Insulate the front wall of a cold coolant tank, inside a cabinet with electrics nearby.

Datum: x from the cabinet's mid-plane, y back from the front, z up from the bench.
- Wall: flat stainless steel, facing forwards at y = 200, from x = -108 to 72 and z = 278 to 410.
- An outlet stub with a collar of 15 comes out at x = -70, z = 308.
- The insulation of the neighbouring sides covers this part's left and right ends. That of the floor is 6 thick, and its front edge should be covered.
- The shelf is at z = 270; a metal partition ends at y = 188.
- Coolant usually at 15 °C, sometimes -5 °C; cabinet air about 25 °C.
- Dew should not form in normal use.
- 1,500 a year.

Dew forms wherever moist air reaches cold metal, so the foam must be closed-cell and stick to the wall all over. A flat pad with one hole is simply die cut from self-adhesive sheet.

Only 12 mm is free before the partition; a thickness of 10 leaves 2. With 0.036 W/mK for the foam and 8 W/m²K at its surface, the face of the pad is 10 × 0.125 / (0.278 + 0.125) = 3 K below the air when the coolant is at 15 °C. Dew then needs more than about 80% humidity. At -5 °C the difference is 9 K, and in humid rooms the pad can sweat.

It measures 180 × 138: the full wall, and 6 more at the bottom to cover the floor pad's edge, 2 above the shelf. The hole is 15.5, close round the stub's collar, so that little metal stays bare.

The model, in CadQuery:

```python
"""Front foam."""

import cadquery as cq

LEFT, RIGHT = -1, 1
TANK_X, TANK_Y, TANK_Z = {LEFT: -108, RIGHT: 72}, (200, 368), (278, 410)
FOAM, FLOOR_FOAM = 10, 6
BARB_COLLAR = 15
PUMP_X = -70
PUMP_Z = 308

(x0, x1), y0, (z0, z1) = TANK_X.values(), TANK_Y[0], TANK_Z
high = (z0 - FLOOR_FOAM, z1)

foam = (
    cq.Workplane("XZ", origin=(0, y0, 0))
    .moveTo(x0, high[0])
    .rect(x1 - x0, high[1] - high[0], centered=False)
    .moveTo(PUMP_X, PUMP_Z)
    .circle((BARB_COLLAR + 0.5) / 2)
    .extrude(FOAM)
)

result = foam
```
